Four 5 mm arms of a racing-size quadcopter, 54 degrees off its long axis, are clamped under this plate, and the electronics stand on it. Taking the frame's centre as datum and x toward the tail, M3 screws come from below and must find a thread at (±18, ±23), (35.5, ±6) and on a 30.5 mm square about the centre. Others only pass through: at (±30, ±18.2), into 5 mm standoffs that stand on top, and on a 20 mm square about the centre. A video unit is fixed about x 57.5 on squares of 20 and 25.5 mm (M2) or 30.5 mm (M3). Each arm levers at the plate's edge with 1.2 N m at full thrust. The plate has to be light, and the shop can't cut carbon or glass fibre sheet. Yearly need: 3,000.

Ten of the screws need a thread, and a thin light sheet can't hold one itself. The plate is therefore 2 mm phenolic laminate with 4.2 mm holes for broaching press nuts. The nuts go in from the top, so a screw from below pulls the nut's flange down onto the plate and not out of it.

Where screws only pass, the holes are 3.2 mm for M3 and 2.2 mm for M2.

The outline covers the arm roots out to the hips, since that is where the arms lever. Behind the arms it splits into two prongs that carry most of the video unit's holes. At the 20 mm pattern, as little as 1.7 mm of material remains between hole and inner edge. The whole piece is routed flat, with inside corners of 1.1 mm radius for a 2 mm cutter.

CAD program (CadQuery, mm):

```python
"""Middle plate."""

import math

import cadquery as cq

MIDDLE_T = 2
INSIDE_R = 1.1
OUTSIDE_R = 0.6
M2_CLEAR = 2.2
M3_CLEAR = 3.2
PRESS_NUT_HOLE = 4.2
STANDOFF_AT = (30, 18.2)
ARM_NUT_AT = (18, 23)
SPACER_NUT_AT = (35.5, 6)  # ahead of the video transmitter
STACK_LARGE, STACK_SMALL = 30.5, 20  # flight controller patterns, M3
VIDEO_X, VIDEO_HALF = 57.5, 18.3
VIDEO_PATTERNS = ((20, M2_CLEAR), (25.5, M2_CLEAR), (30.5, M3_CLEAR))  # video transmitter patterns: square, hole
WAIST, HIP, HIP_R = (5.5, 18), (16.8, 29), 2
CLAMP_EDGE = [(-34, 21), (-33, 23.7), (-HIP[0], HIP[1]), (-WAIST[0], WAIST[1]), WAIST, HIP, (33, 23.7), (34.6, VIDEO_HALF)]
VIDEO_EDGE = [(46, VIDEO_HALF), (48.5, 13.3), (66, 13.1), (70.3, VIDEO_HALF), (75.6, VIDEO_HALF)]
PRONG_EDGE = [(76.3, 13.6), (68, 6.8), (63.5, 6.8), (62.5, 8.3), (60, 8.3), (59, 6.8), (47, 6.8), (44, 3.5)]


def whole(half):
    """A symmetric outline from its one half."""
    return [*half, *[(x, -y) for x, y in reversed(half) if y]]


def pair(x, y):
    return [(x, -y), (x, y)]


def four(x, y):
    return [*pair(-x, y), *pair(x, y)]


def at_corners(corners):
    """A filter for the upright edges at the given corners."""
    return lambda edge: any(math.dist((edge.Center().x, edge.Center().y), corner) < 0.01 for corner in corners)


ARM_NUTS = four(*ARM_NUT_AT)
STANDOFFS = four(*STANDOFF_AT)
STACK_NUTS, SMALL_STACK = four(STACK_LARGE / 2, STACK_LARGE / 2), four(STACK_SMALL / 2, STACK_SMALL / 2)
SPACER_NUTS = pair(*SPACER_NUT_AT)
OUTLINE = whole(CLAMP_EDGE + VIDEO_EDGE + PRONG_EDGE)
HIPS = four(*HIP)
INSIDE = four(*WAIST) + whole([CLAMP_EDGE[-1], *VIDEO_EDGE[1:3], *PRONG_EDGE[3:5], *PRONG_EDGE[6:]])
OUTSIDE = [corner for corner in OUTLINE if corner not in HIPS + INSIDE]

plate = cq.Workplane("XY").polyline(OUTLINE).close().extrude(MIDDLE_T)
for corners, radius in ((HIPS, HIP_R), (INSIDE, INSIDE_R), (OUTSIDE, OUTSIDE_R)):
    plate = plate.edges("|Z").filter(at_corners(corners)).fillet(radius)

plate = (
    plate.faces(">Z").workplane(origin=(0, 0, 0))
    .pushPoints(ARM_NUTS + STACK_NUTS + SPACER_NUTS).hole(PRESS_NUT_HOLE)
    .pushPoints(STANDOFFS + SMALL_STACK).hole(M3_CLEAR)
)
for square, hole in VIDEO_PATTERNS:
    plate = (
        plate.faces(">Z").workplane(origin=(VIDEO_X, 0, 0))
        .pushPoints(four(square / 2, square / 2)).hole(hole)
    )

result = plate
```
